Front half of the cap that closes the left wing tip of an unmanned aircraft. In mm: x forward, y outboard, z up.

- The wing ends at y 3,245. Chord from x 300, z 781 to x -335, z 752; upper side NACA 4415, underside flat at z 750, nose a quarter ellipse 130 x 31. Skins are 1.5 thick; the last rib's outer face is at y 3,209.
- The rear half is bonded on at x 30. It carries a winglet whose foot, at y 3,316, z 850, leans out 7°. The foot's fairing crosses the joint. In axes that lean with the foot, at 48, 82 and 99 below it and 3, 12 and 26 inboard, the fairing's leading edge lies at x 52, 70 and 40, with thicknesses of 35, 34 and 12.
- A lamp lead loops inside, out to y 3,280, between x 45 and 205.
- Air load about 70 N.
- 20 a year.

The shape is curved everywhere, hollow, and partly a fairing for the winglet. At 20 a year a mould wouldn't pay, so it is printed in PA12 powder, which needs no supports inside.

The cap rounds off over 70 mm beyond the wing's end. The section keeps almost its full height for the first 20 mm and then closes ever faster, so the outline runs smoothly out of the wing.

A 20 mm spigot reaches into the wing and is bonded to both skins. It lies 0.2 mm inside them and ends 16 mm short of the last rib. Its wall is about 2 mm; the cap's own is about 4 mm at the wing's end, ample for 70 N.

Inside, one cavity runs from the open root to 62 mm out, which leaves room for the lead's loop and lets the loose powder out. The face at x 30 is flat and open, and butts against the rear half. The front of the winglet's fairing is part of this piece, so that no step shows at the joint.

The model, in build123d:

```python
"""Left tip nose."""

import functools
import math
from build123d import *

X = Vector(1, 0, 0)
Y = Vector(0, 1, 0)
HANG = (Align.CENTER, Align.CENTER, Align.MAX)
GLUE = 0.1
WING_LE, CHORD, WING_Z, WING_NOSE_Z, WING_TE_Z, NOSE_RUN = 300, 635, 750, 781, 752, 130
SKIN = 1.5
JOINT_Y, PANEL_L = 1215, 2030
WEB_X = -175
PITOT_Y = 3285
TIP_SEAM_X, TIP_SPIGOT = 30, 20  # the tip is in two parts for the printer
WINGLET_FOOT = (3316, 850)
WINGLET_CANT = 7
WINGLET_ROOT = (5, -345, 30)
TONGUE = (-140, 160, 14, 35)
WIRE_HEAD = (7, 1.5)
WING_HINGE = (-215, 770)


def sin(degrees):
    return math.sin(math.radians(degrees))


def cos(degrees):
    return math.cos(math.radians(degrees))


def steps(a, b, count):
    return [a + (b - a) * k / count for k in range(count + 1)]


def flipped(p):
    return Vector(p.X, -p.Y, p.Z)


def naca(s):
    """Half the thickness at s of the chord, for a thickness of 1."""
    return 5 * (0.2969 * s ** 0.5 - 0.126 * s - 0.3516 * s ** 2 + 0.2843 * s ** 3 - 0.1015 * s ** 4)


def wing_top(t):
    s = t * t
    camber = 0.04 * (1 - ((s - 0.4) / (0.4 if s < 0.4 else 0.6)) ** 2)
    return Vector(WING_LE - s * CHORD, WING_NOSE_Z + (WING_TE_Z - WING_NOSE_Z) * s + CHORD * (camber + 0.15 * naca(s)))


def wing_chin(t):
    return Vector(WING_LE - NOSE_RUN * (1 - cos(90 * t)), WING_NOSE_Z - (WING_NOSE_Z - WING_Z) * sin(90 * t))


def beside(curve, t, distance):
    """The point that lies this far to the left of a flat curve."""
    if t == 0:
        return curve(0) - X * abs(distance)
    way = (curve(t + 1e-4) - curve(t - 1e-4)).normalized()
    return curve(t) + Vector(-way.Y, way.X) * distance


def tip_section(inset=0, squash=1, setback=0):
    """The whole aerofoil; squash and setback round off the tip."""
    te = WING_LE - CHORD

    def moved(p):
        line = WING_TE_Z + (WING_NOSE_Z - WING_TE_Z) * (p.X - te) / CHORD
        return Vector(te + (p.X - te) * (1 - setback), line + (p.Y - line) * squash)

    top = [beside(wing_top, t, inset) for t in steps(0, 0.96 if inset else 1, 24)]
    chin = [beside(wing_chin, t, -inset) for t in steps(0, 1, 12)]
    heel = moved(Vector(top[-1].X, chin[-1].Y))
    top, chin = [moved(p) for p in top], [moved(p) for p in chin]
    return Face(Wire([Edge.make_spline(top, parameters=list(range(25))), Edge.make_line(top[-1], heel), Edge.make_line(heel, chin[-1]),
                      Edge.make_spline(chin[::-1], parameters=list(range(13)))]))


def foil(le, te, thickness, end=None):
    """A symmetric aerofoil, cut off square at end."""
    last = (le - (te if end is None else end)) / (le - te)
    side = [Vector(le - (le - te) * last * t * t, thickness * naca(last * t * t) + 0.6 * last * t * t) for t in steps(0, 1, 10)]
    points = [*(flipped(p) for p in side[:0:-1]), *side]
    return Face(Wire([Edge.make_spline(points, parameters=list(range(21))), Edge.make_line(points[-1], points[0])]))


def spanwise(y=0):
    """The plane of a wing section at y; it extrudes toward -y."""
    return Plane.XZ.offset(-y)


def drilled(holes):
    """Cutters for holes given as place, direction, diameter and depth. A "seat" ends in the drill's point."""
    cutters = []
    for at, way, d, depth, *how in holes:
        mouth = Plane(Vector(at), z_dir=way)
        cutters.append(Solid.make_cylinder(d / 2, depth + 4, mouth.offset(-4)))
        if "seat" in how:
            cutters.append(Solid.make_cone(d / 2, 0, 0.3 * d, mouth.offset(depth)))
    return cutters


def winglet_plane(side=1):
    return Plane((0, side * WINGLET_FOOT[0], WINGLET_FOOT[1]), x_dir=X, z_dir=(0, side * sin(WINGLET_CANT), cos(WINGLET_CANT)))


@functools.cache
def wing_tip():
    """The left tip in one piece: a rounded cap, a spigot, and the foot of the winglet."""
    root, wall, spigot_x = JOINT_Y + PANEL_L, SKIN + GLUE + 2, WEB_X + 11  # the spigot starts clear of the last hinge eye
    x, length, width, depth = TONGUE
    with BuildPart() as tip:
        loft([spanwise(root + y) * tip_section(0, squash, setback) for y, squash, setback in
              ((0, 1, 0), (20, 0.99, 0), (40, 0.92, 0.005), (56, 0.72, 0.02), (66, 0.44, 0.04), (70, 0.16, 0.065))])
        with BuildSketch(spanwise(root)):
            add(tip_section(SKIN + 2 * GLUE))
            with Locations((spigot_x, 0)):
                Rectangle(CHORD, 2000, align=(Align.MIN, Align.CENTER), mode=Mode.INTERSECT)
        extrude(amount=TIP_SPIGOT)
        loft([winglet_plane() * Pos(0, y, z) * foil(*row) for y, z, row in
              ((-26, -99, (40, -332, 12)), (-12, -82, (70, -335, 34)), (-3, -48, (52, -339, 35)), (0, 0, WINGLET_ROOT))])
        with BuildPart(mode=Mode.SUBTRACT):
            loft([spanwise(root + y) * tip_section(wall, squash, setback) for y, squash, setback in
                  ((-TIP_SPIGOT - 1, 1, 0), (0, 0.99, 0), (20, 0.98, 0), (40, 0.88, 0.008), (54, 0.68, 0.022), (62, 0.42, 0.042))])
            split(bisect_by=Plane.YZ.offset(spigot_x + 3))
        with BuildSketch(winglet_plane()):
            with Locations((x, 0)):
                SlotOverall(length + 2 * GLUE, width + 2 * GLUE)
        extrude(amount=-depth - 1, mode=Mode.SUBTRACT)
        add(drilled([((WING_HINGE[0], root, WING_HINGE[1]), Y, WIRE_HEAD[0] + 1, 100)]), mode=Mode.SUBTRACT)  # the aileron's hinge wire is drawn out here
    return tip.part


side = 1
front = True

with BuildPart() as part:
    add(wing_tip())
    split(bisect_by=Plane.YZ.offset(TIP_SEAM_X), keep=Keep.TOP if front else Keep.BOTTOM)
    if side < 0:
        mirror(about=Plane.XZ, mode=Mode.REPLACE)
    if side < 0 and front:
        with Locations(Plane((WING_LE, -PITOT_Y, WING_NOSE_Z), z_dir=X)):
            with Locations((0, 0, -2)):
                Cylinder(7, 40, align=HANG)
            Cylinder(4.1, 45, align=HANG, mode=Mode.SUBTRACT)

result = part.part
```
